If someone overfills our water chiller, the surplus must leave the tank through a pipe in its floor and drop into the tray beneath. That pipe is your part.

Heights are in mm above the floor that the cabinet stands on:
- The normal fill of 8 L stands at 435.
- The lid's gasket sits at 460 and must stay above the water.
- The tank's floor is stainless 304, 1.2 thick, with its underside at 346.2. The hole for the pipe is 16.2 across.
- The tray's floor is at 339.2. Its drain, 10 in bore, lies right under the pipe.
- Foam under the tank leaves a 20 mm hole round the pipe.

The joint in the tank's floor must be watertight for good. The water holds up to 30% glycol and isn't under pressure. One per chiller, 400 chillers a year.

A plain length of tube does this job: its upper end sets the level and its bore is the drain. I saw it from stainless 304 tube, 16 by 1 mm. The outside leaves 0.1 mm all round in the floor's hole, and the wall is close to the floor's 1.2 mm, so both heat evenly when they are TIG welded.

The mouth is at 442. That is 7 mm over the normal fill, so a correctly filled tank loses nothing, and 18 mm under the gasket.

The lower end is at 343.2, which makes the pipe 98.8 mm long. It stands 3 mm out of the tank's underside, so water drips off the end instead of creeping along the sheet. Below it 4 mm stay free to the tray. The 14 mm bore is wider than the drain right under it, so the pipe isn't the narrow point.

The part in CadQuery (millimetres):

```python
"""Standpipe. The overflow, which ends over the tray's outlet."""

import cadquery as cq

T = 1.2
DECK = 336
DECK_TOP = DECK + T
TRAY_T = 2
TRAY_FLOOR = DECK_TOP + TRAY_T
TANK_Z = TRAY_FLOOR + 7
STANDPIPE = (16, 1)
OVERFLOW_Z = 442

bore = STANDPIPE[0] - 2 * STANDPIPE[1]
d = STANDPIPE[0]
start = TANK_Z - 3
end = OVERFLOW_Z

result = (
    cq.Workplane("XY", origin=(0, 0, start))
    .circle(d / 2)
    .circle(bore / 2)
    .extrude(end - start)
)
```
